Presses a rubber squeegee blade evenly against its curved holder, so that no water passes between the bolts.

- Datum: centre of the squeegee's arc, and the floor.
- Blade: 3 thick, 26 high from the floor up, back face on radius 916, reaching 13.8 degrees to each side.
- The holder supports the blade from z 10 to 28.
- Six M4 bolts pass through at z 19, at ±2.4, ±7.1 and ±11.7 degrees; their heads, 7.6 across, bear on this part.
- The blade's lower part must bend freely as it drags.
- A castor swings to about 12 mm behind the blade on a level floor, and to about 5 mm when its arm tips fully at a ramp's crest.
- Dirty water and detergent. Staff take it off to change blades.
- Quantity: 2,000 a year.

The bolts stand about 75 mm apart, and rubber alone would gape between them. A strip of 1.5 mm stainless 304 spreads their pull, doesn't rust in dirty water and can be refitted many times.

I cut it flat by laser with its six 4.5 mm holes, then roll it to radius 916, the blade's back face. Rolled to that arc it lies on the rubber before the bolts are tightened, so their force goes into pressing and not into bending steel.

It is 14 mm high, from z 12 to 26, with the bolts in the middle. That leaves 12 mm of blade free below to bend, and the whole strip has the holder behind it.

It reaches 12.5 degrees to each side, about 400 mm along the arc and some 13 mm past the end bolts. With the bolt heads it stands 3.7 mm behind the blade. That leaves the castor some 8 mm on the level, but only about 1 mm when the robot backs over a ramp's crest and the arm tips fully. So only these button heads, 2.2 mm high, may go back on after a blade change: a cap head is 4 mm high and would strike the castor.

The part in CadQuery (millimetres):

```python
"""Rear clamp strip."""

import math
import cadquery as cq

CLEAR = {3: 3.4, 4: 4.5, 5: 5.5, 6: 6.6, 10: 10.5}  # clearance holes
SWEEP_R = 900
SWEEP_W = 26
SWEEP_ANGLE = 12.5
BOLT_ANGLES = (-11.7, -7.1, -2.4, 2.4, 7.1, 11.7)
BOLT_Z = 19
BLADE_T = 3
STRIP_T = 1.5
STRIP_Z = (12, 26)


def on_sweep(radius, angle, z):
    """A place on the squeegee's arc, from its centre."""
    return (radius * math.sin(math.radians(angle)), radius * math.cos(math.radians(angle)), z)


def arc_bar(section, angle):
    """Sweeps (radius, z) points along the squeegee's arc, angle to each side."""
    plane = cq.Plane(origin=(0, 0, 0), xDir=on_sweep(1, angle, 0), normal=on_sweep(1, angle + 90, 0))
    return cq.Workplane(plane).polyline(section).close().revolve(2 * angle, (0, 0, 0), (0, 1, 0))


def bolt_hole(angle):
    plane = cq.Plane(origin=on_sweep(SWEEP_R - 30, angle, BOLT_Z), xDir=(0, 0, 1), normal=on_sweep(1, angle, 0))
    return cq.Workplane(plane).circle(CLEAR[4] / 2).extrude(60)


BLADE_R = (SWEEP_R - SWEEP_W / 2 - BLADE_T, SWEEP_R + SWEEP_W / 2)  # inner radius, front and rear
STRIP_R = (BLADE_R[0] - STRIP_T, BLADE_R[1] + BLADE_T)


def curved_strip(radius, t, zs, angle):
    strip = arc_bar([(radius, zs[0]), (radius + t, zs[0]), (radius + t, zs[1]), (radius, zs[1])], angle)
    for bolt_angle in BOLT_ANGLES:
        strip = strip.cut(bolt_hole(bolt_angle))
    return strip


result = curved_strip(STRIP_R[1], STRIP_T, STRIP_Z, SWEEP_ANGLE)
```
